Under each corner of a moving frame hangs a welded bracket that holds the upper joints of two legs. You design the flat piece by which it bolts to the frame. Distances are from the machine's centre outward, and x is across.

Above it is the frame's corner pad, with M16 threads 20 deep at x = 0 and ±175, at 1,252 and 972 outward. The frame's outer face is at 1,272. Below, the bracket's walls are welded on. They cover 1,013 to 1,231 outward and are up to 360 wide, with two ribs 20 thick at x = ±75 that reach 1,264.

Screws come from below, with heads of 24. Each leg pushes with up to 32 kN and pulls with up to 19, and the pair can shove the bracket sideways with 25 kN. 36 are needed a year.

The bracket has to come off the frame, so this plate has plain clearance holes of 17.5 and the threads stay in the pad. At 16 mm thick it lets a 35 mm screw reach 19 mm into the pad's 20.

Six M16 screws of class 10.9 clamp with about 120 kN each. At a friction of 0.15 they hold 108 kN sideways, against the 25 asked, so no dowels are needed.

The plate is 410 wide. That leaves 25 mm outside the walls at each side for the weld. It runs from 945 to 1,272, flush with the frame's face, which puts both screw rows outside the walls. The outer row's heads clear the front wall by about 8 mm, and they lie beside the ribs.

It is laser-cut from S355, which welds to the walls without trouble. The corners are rounded by 15.

The part in build123d (millimetres):

```python
"""Bracket plate. The origin is on the machine's axis, level with the plate's underside; outward is -Y."""

from build123d import *

def both(*points): return [(side * x, y) for x, y in points for side in ((1, -1) if x else (1,))]


CLEAR = {4: 4.5, 5: 5.5, 6: 6.6, 8: 9, 10: 11, 12: 13.5, 16: 17.5}
SHORT_RADIUS = 1272
BRACKET_T = 16
BRACKET_X = 205
BRACKET_Y0 = 945
BRACKET_BOLTS = both((0, -1252), (175, -1252), (0, -972), (175, -972))
FLIP = Rot(180, 0, 0)
HIGH = (Align.CENTER, Align.CENTER, Align.MAX)


def outline(*corners, plane=Plane.XY, edge=fillet):
    """A polygon; a corner's third number rounds or chamfers it."""
    points = [c[:2] for c in corners]
    turn = sum(a[0] * b[1] - a[1] * b[0] for a, b in zip(points, points[1:] + points[:1]))
    with BuildSketch(plane) as sketch:
        Polygon(*(points if turn > 0 else points[::-1]), align=None)
        for corner in corners:
            if len(corner) > 2:
                edge(sketch.vertices().sort_by_distance(corner[:2])[0], corner[2])
    return sketch.sketch


def symmetric(*corners, plane=Plane.XY):
    """An outline from its right half."""
    return outline(*corners, *[(-c[0], *c[1:]) for c in corners[::-1] if c[0]], plane=plane)


def holes(points, d, z, depth=None, up=False):
    """Holes from the face at z, downward or up."""
    with Locations(*[Pos(x, y, z) * (FLIP if up else Rot()) for x, y in points]):
        Cylinder(d / 2, depth or z, align=HIGH, mode=Mode.SUBTRACT)


with BuildPart() as part:
    extrude(symmetric((BRACKET_X, -SHORT_RADIUS, 15), (BRACKET_X, -BRACKET_Y0, 15)), BRACKET_T)
    holes(BRACKET_BOLTS, CLEAR[16], BRACKET_T)

result = part.part
```
